- Closes the filter opening of a pool robot and lets the pump's jet out. Lifted off by hand.
- Datum: the rim's plane; x across, y rearward, h up, mm.
- Opening: 182 wide, ends round about y -103 and -17. Notches 5.6 wide in the rim at (±74, -161) and (±90.5, 7) place the lid.
- Pump duct: 64 across; it ends at y 30, h 24, its top sloping down rearward by 15°. 320 L/min leave here. A guard in its top, with gaps under 8 mm, keeps fingers off the impeller.
- Locking bail: a U, 19 wide, round the lid's rear edge. It turns by 110° on 4 mm pins at y -50, h 11, and must stop there. Its hooks, 3.4 thick, pass down at x ±94 beside the pivot.
- The folded bail's stud enters a grommet at y 78, made for a 6 mm hole in a 1.5 mm panel. A pocket in the rim, 10 across and 1.1 deep, takes the grommet's foot.
- Trapped air must escape when the robot is dipped.
- Sun, treated water; 20,000 a year.

One ASA moulding makes both cover and outlet, so there is no joint round the jet. The wall is 2.5 mm. A low dome, 204 mm wide and 292 mm long, overlaps the opening all round and rises into a spout over the duct.

The spout's grille has eight spokes and two rings, 1.6 mm thick. They stand in the direction of draw, so the mould parts at the rim and at the grille's top. The grille's gaps, up to 11.4 mm, would pass a child's finger; the duct's guard stops it.

The bail lies in a recess along the rear edge. The recess's front face is the stop for the raised bail, which saves a separate piece. Two bosses with 4.4 mm bores let the 4 mm pins turn freely; pins on slides form these bores.

Four tapered pegs, 4.8 mm down to 3 mm, find the notches. The floor under the stud is thinned to 1.5 mm for the grommet. With the robot level, the air leaves round the duct and through the spout, the lid's highest point. Three 2.5 mm holes near the front edge let it out when the nose points up.

The model, in build123d:

```python
"""Lid."""

import math
from bisect import bisect
from functools import cache
from itertools import accumulate
from build123d import *

SIDES = (1, -1)
WALL = 2.5
ROOT = 1.2
LID_MID, LID_HALF, LID_REACH, LID_FULL = -58, 102, 146, 2.7
LID_ROWS = [(0, 0), (1.6, 5.5), (5, 11), (11, 15.5), (20, 18.5), (36, 20.5), (58, 22), (84, 22.7)]  # inset, height
SPOUT = [(14, 15, -4, 52), (21.5, 20.5, -5, 42.5), (27, 25.5, -8, 36), (31, 32, -14, 32)]  # middle, height, tilt, radius
GATE_FLAT, GRILLE_BARS, GRILLE_RINGS = 0.5, 8, (6.5, 18)
BAIL_W = 19
BAIL_FLOOR = 2.6
PIVOT_Y = -50
PIVOT_H = 11
HOOK_X = 92.3
HOOK_T = 3.4
PIVOT_BORE = 4.4
STUD_Y, GROMMET_HOLE, GROMMET_T = 78, 6, 1.5  # a stud under the folded bail plugs into a grommet in the lid
LID_PEGS = [(s * x, y) for s in SIDES for x, y in ((74, -161), (90.5, 7))]
LID_VENTS = [(-41, -187), (0, -195), (41, -187)]


def rod(d0, d1, a, b):
    """A round bar from a to b, d0 across at a and d1 at b."""
    a, b = Vector(a), Vector(b)
    plane = Plane(a, z_dir=b - a)
    return Solid.make_cylinder(d0 / 2, (b - a).length, plane) if d0 == d1 else Solid.make_cone(d0 / 2, d1 / 2, (b - a).length, plane)


def post(d, x, y, z0, z1, draft=0.6):
    """An upright pin or boss, d across at z0, that grows by its draft toward z1."""
    return rod(d, d + 2 * abs(z1 - z0) * math.tan(math.radians(draft)), (x, y, z0), (x, y, z1))


def slab(x0, x1, y0, y1, z0, z1):
    (x0, x1), (y0, y1), (z0, z1) = sorted((x0, x1)), sorted((y0, y1)), sorted((z0, z1))
    return Solid.make_box(x1 - x0, y1 - y0, z1 - z0, Plane((x0, y0, z0)))


def figure(corners):
    """A flat face through corners (x, y) or (x, y, radius)."""
    face = Face(Wire.make_polygon([c[:2] for c in corners]))
    for x, y, r in (c for c in corners if len(c) > 2 and c[2]):
        face = face.fillet_2d(r, [face.vertices().sort_by_distance((x, y, 0))[0]])
    return face if face.normal_at().Z > 0 else -face


def oblong(w, l, r, x=0, y=0):
    return figure([(x + a * w / 2, y + b * l / 2, r) for a, b in ((1, -1), (1, 1), (-1, 1), (-1, -1))])


def upright(face, z0, z1, draft=0.0):
    """A flat face, set at z0 and carried to z1; it narrows on the way by its draft."""
    solid = Solid.extrude(Pos(0, 0, z0) * face, (0, 0, z1 - z0))
    flanks = [f for f in solid.faces() if abs(f.normal_at().Z) < 0.5]
    return solid.draft(flanks, Plane((0, 0, z0), z_dir=(0, 0, z1 - z0)), draft) if draft else solid


def across(face, x0, x1):
    """A flat face read as (y, z), carried from x0 to x1."""
    return Solid.extrude(Plane.YZ.offset(x0) * face, (x1 - x0, 0, 0))


def spun(corners):
    """A figure of (radius, z) turned about z."""
    return Solid.revolve(Plane.XZ * figure(corners), 360, Axis.Z)


def blended(body, other, radius):
    """Two bodies as one, with a fillet where they meet."""
    joined, skins = (body + other).solid(), (body.shell(), other.shell())
    return joined.fillet(radius, [e for e in joined.edges() if all(skin.distance_to(e @ 0.4) < 0.001 for skin in skins) and e.center().Z > joined.bounding_box(optimal=False).min.Z + 3])


def edges_at(shape, z):
    """The edges that lie level at the height z."""
    return ShapeList(e for e in shape.edges() if all(abs((e @ t).Z - z) < 0.001 for t in (0, 0.4, 1)))


def level(y, z, tilt=0.0):
    return Pos(0, y, z) * Rot(tilt, 0, 0)


def bow(half, reach, full, count=8):
    """A smooth arch from x = half to x = -half that reaches out along y; full: 2 is an ellipse, more is squarer."""
    fine = [Vector(half * math.cos(t), reach * math.sin(t) ** (2 / full)) for t in (math.pi / 2 * (k / 300) ** 2 for k in range(301))]
    run = [0, *accumulate((b - a).length for a, b in zip(fine, fine[1:]))]
    spots = [(bisect(run, s := run[-1] * k / count) - 1, s) for k in range(count)]
    side = [fine[i] + (fine[i + 1] - fine[i]) * ((s - run[i]) / (run[i + 1] - run[i])) for i, s in spots]
    points = [*side, Vector(0, reach), *(Vector(-p.X, p.Y) for p in side[::-1])]
    step = math.copysign(run[-1] / count, reach)
    return Edge.make_spline(points, [Vector(0, step), Vector(0, -step)], parameters=list(range(len(points))), scale=False)


def oval(inset, h):
    return Pos(0, LID_MID, h) * Wire([bow(LID_HALF - inset, way * (LID_REACH - inset), LID_FULL, 5) for way in SIDES])


@cache
def dome(wall=0.0):
    profile, rows = Edge.make_spline(LID_ROWS), []
    for k in range(13):
        at, along = profile @ (k / 12) ** 1.35, profile % (k / 12) ** 1.35
        rows.append(oval(at.X + wall * along.Y, at.Y - wall * along.X))
    return Solid.make_loft(rows)


def spout(wall=0.0):
    return Solid.make_loft([level(y, h - wall * (0.7 if r > SPOUT[-1][3] else -0.1), tilt) * Wire.make_circle(r - wall * 0.9) for y, h, tilt, r in SPOUT])


def bail_seam(by, lean=0.8):
    """All that lies inside the bail, less by; the wall leans in for draft."""
    return Solid.make_loft([oval(BAIL_W + by - lean, -10), oval(BAIL_W + by + lean, 40)], True)


def bail_recess(wall=0.0):
    """Where the bail lies in the lid. Its front face is the stop of the raised bail."""
    nose, lean = PIVOT_Y - (PIVOT_H - BAIL_FLOOR) - wall, math.tan(math.radians(13))
    low = BAIL_FLOOR - 0.4 if not wall else -5
    return across(figure([(nose + 0.1, low), (120, low), (120, 36), (nose - 25 * lean, 36), (nose - 0.1, PIVOT_H - 1)]), -120, 120) - bail_seam(0.5 + wall)


@cache
def lid_room():
    with BuildPart() as room:
        add([dome(WALL), spout(WALL)])
        add(bail_recess(WALL), mode=Mode.SUBTRACT)
        fillet(room.edges(Select.NEW).filter_by_position(Axis.Z, BAIL_FLOOR, 30), ROOT)
    return room.part


def grille():
    y, h, tilt, r = SPOUT[-1]
    top = level(y, h, tilt)
    with BuildPart() as bars:
        add([upright(oblong(2 * r - 3, 1.6, 0), -15, 15).rotate(Axis.Z, a) for a in range(0, 180, 360 // GRILLE_BARS)])
        add([spun([(k - 0.8, -15), (k + 0.8, -15), (k + 0.8, 15), (k - 0.8, 15)]) for k in GRILLE_RINGS])
        add(post(11.4, 0, 0, -15, 15, 0), mode=Mode.SUBTRACT)
    return (Pos(0, y, h) * bars.part) & (top * post(2 * r - 2, 0, 0, -3, -0.2, 0))


inner = LID_HALF - BAIL_W
with BuildPart() as lid:
    add(blended(dome(), spout(), 10))
    add(bail_recess(), mode=Mode.SUBTRACT)
    fillet(edges_at(lid.part, BAIL_FLOOR - 0.4).filter_by(lambda e: e.center().Y > PIVOT_Y).sort_by(SortBy.LENGTH)[0], 0.8)
    add(lid_room(), mode=Mode.SUBTRACT)
    add(grille())
    add([post(2.5, x, y, 4, 20) for x, y in LID_VENTS], mode=Mode.SUBTRACT)
    add(slab(-60, 60, -220, LID_MID - LID_REACH + GATE_FLAT, -1, 9), mode=Mode.SUBTRACT)  # a flat for the gate
    for s in SIDES:
        add(slab(s * (inner - 0.3), s * (HOOK_X + HOOK_T + 1.3), PIVOT_Y - 8, PIVOT_Y + 23, -1, 3), mode=Mode.SUBTRACT)  # the bail's hook passes here
        add(across(figure([(PIVOT_Y - 4, PIVOT_H - 4, 3.5), (PIVOT_Y + 4, PIVOT_H - 4, 3.5), (PIVOT_Y + 4.4, 17.3), (PIVOT_Y - 4.4, 17.3)]), s * (inner - 7), s * (inner - 2)))
        add(rod(PIVOT_BORE, PIVOT_BORE, (s * (inner - 8), PIVOT_Y, PIVOT_H), (s * (inner + 1), PIVOT_Y, PIVOT_H)), mode=Mode.SUBTRACT)
    add([post(GROMMET_HOLE, 0, STUD_Y, -1, 3, 0), post(10, 0, STUD_Y, BAIL_FLOOR - 0.4 - GROMMET_T, -1, 2)], mode=Mode.SUBTRACT)
    add(slab(-20, 20, STUD_Y + 6.6, 99, -1, 3), mode=Mode.SUBTRACT)  # a fingertip gets under the bail here
    add([rod(3, 4.8, (x, y, -5), (x, y, 0.5)) for x, y in LID_PEGS])
    add([post(4.8, x, y, 0.5, 20) & dome(WALL / 2) for x, y in LID_PEGS if y < 0])

result = lid.part
```
